Each side wall of a drone's hull has two narrow vents, and this part keeps spray and dust out of them while air passes. Measure heights from the hull's underside and y rearward from its middle. Both vents together lie between y = -42 and 61 and between heights 94 and 154. The rear vent's back edge slopes from y = 61 at the top to y = 33 at the foot; the front vent's top is at 148.

The part lies on the inside of the wall, which is practically flat there and leans 2 degrees. A battery slides past: at height 154 the wall is 63.5 mm from the centre plane and the battery's side 62.5. A screw boss on the wall at y = 15 comes down to height 157. The only load is the draught; the air reaches 45 °C. We need 1,000 a year, for left and right walls.

With only 1 mm between wall and battery, a frame or a moulded grille has no room. I use water-repellent filter cloth 0.5 mm thick, glued flat to the wall.

One piece covers both vents, since the wall between them gives it more area to stick to. Its outline is a four-sided shape, 110.5 mm long at the top and 65 mm high. The rear edge slopes with the rear vent, so little cloth is wasted behind it. It laps the wall by at least 2 mm all round, and its top edge stays below the boss. The corners have a radius of 3 mm so that they do not lift.

The cloth is flat and has no hand, so the same piece turned over fits the other wall. A laser cuts it, which needs no die and seals the edge against fraying.

The part in build123d (millimetres):

```python
"""Gill mesh, the cloth over both vents. It is drawn flat: x is the hull's y, y is the height up the wall, and z is the cloth's thickness."""

import math
from build123d import *

RIB_SLANT = 25
GILLS = [(61, 29, 154), (-3, -42, 148)]  # y of the corner and of the forward end, height
GILL_FOOT_H = 94
MESH_T = 0.5
MESH_LAP = 2.5


def sin(degrees):
    return math.sin(math.radians(degrees))


def tan(degrees):
    return math.tan(math.radians(degrees))


def outline(points, radii=0):
    """A closed face through the points, each corner rounded by its radius."""
    corners = [(Vector(point), radii[k] if isinstance(radii, list) else radii) for k, point in enumerate(points)]
    if sum(a[0] * b[1] - b[0] * a[1] for a, b in zip(points, points[1:] + points[:1])) < 0:
        corners.reverse()
    rounds = []
    for k, (corner, radius) in enumerate(corners):
        back, on = (corners[k - 1][0] - corner).normalized(), (corners[(k + 1) % len(corners)][0] - corner).normalized()
        half = back.get_angle(on) / 2
        crown = corner + (back + on).normalized() * (radius / sin(half) - radius) if radius else None
        rounds.append((corner + back * (radius / tan(half)), crown, corner + on * (radius / tan(half))))
    edges = []
    for (start, crown, end), following in zip(rounds, rounds[1:] + rounds[:1]):
        edges += [Edge.make_three_point_arc(start, crown, end)] if crown else []
        edges.append(Edge.make_line(end, following[0]))
    return Face(Wire(edges))


def gill_mesh_plan():
    (rear, _, top), (corner, front, lower) = GILLS
    foot, run = GILL_FOOT_H - MESH_LAP, (top - GILL_FOOT_H) * tan(RIB_SLANT)
    return outline([(rear + 2 * MESH_LAP, top + MESH_LAP), (front - MESH_LAP, lower + 2 * MESH_LAP), (front - MESH_LAP, foot), (rear + MESH_LAP - run, foot)], 3)


with BuildPart() as part:
    extrude(gill_mesh_plan(), MESH_T)

result = part.part
```
